At the foot of a scissor arm, a pin must carry a sliding block that runs in a channel beside the arm. With the arm's boss face as datum, the boss reaches 63 mm back and holds bushes of 40 mm bore, and the block, 22 mm thick with a 40.2 mm bore, runs from 42.5 to 64.5 mm out, 1 mm short of the channel's web; 2.5 mm hardened rings go behind the block and at the boss's far end. With the platform's load centred between its arms, the block pushes with up to 10.4 kN across the pin, the arm turns about 50° in dust and wet, and 160 pins are needed a year.

Everything lies on one axis, so the pin is turned from a single bar of 42CrMo4.

A collar 50 mm across and 40 mm long bridges the gap between arm and block. It bears on the boss on one side and on the block's ring on the other, so no loose spacer can be forgotten. Beyond it a 40 mm stub, 24 mm long, fills the block's bore and ends 1.5 mm short of the web, which keeps the block captive.

On the other side the shank passes through the boss to a groove for a standard 40 mm circlip. With its ring in place, 0.5 mm of end play remains.

The load acts 53.5 mm from the boss: 10.4 × 53.5 = 556 N m, or 89 MPa in the 40 mm shank. Wear, more than strength, asks for the alloy steel.

The model, in build123d:

```python
"""Foot pin."""

import math
from build123d import *

def sin(angle):
    return math.sin(math.radians(angle))


def tan(angle):
    return math.tan(math.radians(angle))


CLEAR = {3: 3.4, 4: 4.5, 5: 5.5, 6: 6.6, 8: 9, 10: 11, 12: 13.5, 16: 17.5}  # ISO 273 medium
BOSS_LONG = 63
BOSS_SHORT = 33
LANE_GAP, PIN_ROOM = 1, 6  # on each side of a boss or an eye; more between the two scissors, where the pins' ends pass
BOSS_CENTRE = BOSS_LONG + PIN_ROOM
KEEPER = 30
PIN_PLAY, PIN_TAIL = 0.05, 4
SUPPORT_T = 2.5  # DIN 988 S: a support ring lies between a circlip and a boss that turns, and behind each slider
CIRCLIP = {12: (11.5, 1.1, 1, 1.8, 3.3, 3.3), 20: (19, 1.3, 1.2, 2.6, 4, 3.6), 30: (28.6, 1.6, 1.5, 3.5, 5, 4.2), 40: (37.5, 1.85, 1.75, 4.4, 6, 5.6)}  # DIN 471: groove, its width; the ring's thickness, back, lugs, gap
PINS = {"Pivot pin": (40, 65, 2, 6, 5, 0), "Scissor pin": (40, 85, 2, 6, 5, 0), "Ram pin": (40, 85, 2, 6, 20, 0), "Centre pin": (40, BOSS_LONG + BOSS_CENTRE + BOSS_SHORT + 2 * LANE_GAP, 1 + 2 * SUPPORT_T, 0, 0, 0),
        "Foot pin": (40, BOSS_LONG, 0.5 + SUPPORT_T, 40, 5, 24), "Link pin": (40, BOSS_SHORT, 0.5 + SUPPORT_T, 5, 5, 24), "Roll pin": (30, 56, 2, 5, 5, 0), "Lift pin": (20, 85, 2, 5, 5, 0), "Lug pin": (20, 42, 2, 5, 5, 0),
        "Knee pin": (12, 58, 2, 4, 5, 0), "Peg pin": (12, 28, 2, 4, 5, 0), "Feeler pin": (12, 60, 2, 4, 5, 0)}


def face_of(corners):
    """A face from corners (x, y) or (x, y, radius)."""
    points, edges, runs = [Vector(c[0], c[1]) for c in corners], [], []
    for i, corner in enumerate(corners):
        before, here, after = points[i - 1], points[i], points[(i + 1) % len(points)]
        a, b = (before - here).normalized(), (after - here).normalized()
        radius, half = corner[2] if len(corner) > 2 else 0, a.get_angle(b) / 2
        runs.append((here + a * (radius / tan(half)), here + (a + b).normalized() * (radius / sin(half) - radius), here + b * (radius / tan(half))) if radius else (here,))
    for i, run in enumerate(runs):
        edges += [Edge.make_three_point_arc(*run)] if len(run) == 3 else []
        edges.append(Edge.make_line(run[-1], runs[(i + 1) % len(runs)][0]))
    face = Face(Wire(edges))
    return face if face.normal_at().Z > 0 else -face


def outline(corners, mode=Mode.ADD):
    add(face_of(corners), mode=mode)


def drill(d, way, depth, *mouths):
    """Holes from each mouth along a direction."""
    add([Solid.make_cylinder(d / 2, depth, Plane(mouth, z_dir=way)) for mouth in mouths], mode=Mode.SUBTRACT)


def cross_drill(d, axis, *centres, reach=100):
    """Holes right through, along an axis."""
    drill(d, axis, 2 * reach, *[Vector(c) - Vector(axis) * reach for c in centres])


Z = Vector(0, 0, 1)
name = "Foot pin"

d, grip, play, head, rim, stub = PINS[name]
r, floor, width = (d - PIN_PLAY) / 2, CIRCLIP[d][0] / 2, CIRCLIP[d][1]
groove = [(r, 0), (floor, 0), (floor, width), (r, width), (r, width + PIN_TAIL - 1), (r - 1, width + PIN_TAIL), (0, width + PIN_TAIL)]
rim += d / 2
top = groove if not head else [(r, 0), (rim, 0), (rim, head), (r, head), (r, head + stub - 1), (r - 1, head + stub), (0, head + stub)] if stub else [(r, 0), (rim, 0), (rim, head - 1), (rim - 1, head), (0, head)]
with BuildPart() as part:
    with BuildSketch(Plane.XZ):
        outline([(x, -grip - play - z) for x, z in groove[::-1]] + top)
    revolve()
    if rim > KEEPER:
        cross_drill(CLEAR[8], Z, (KEEPER, 0, 0))

result = part.part
```
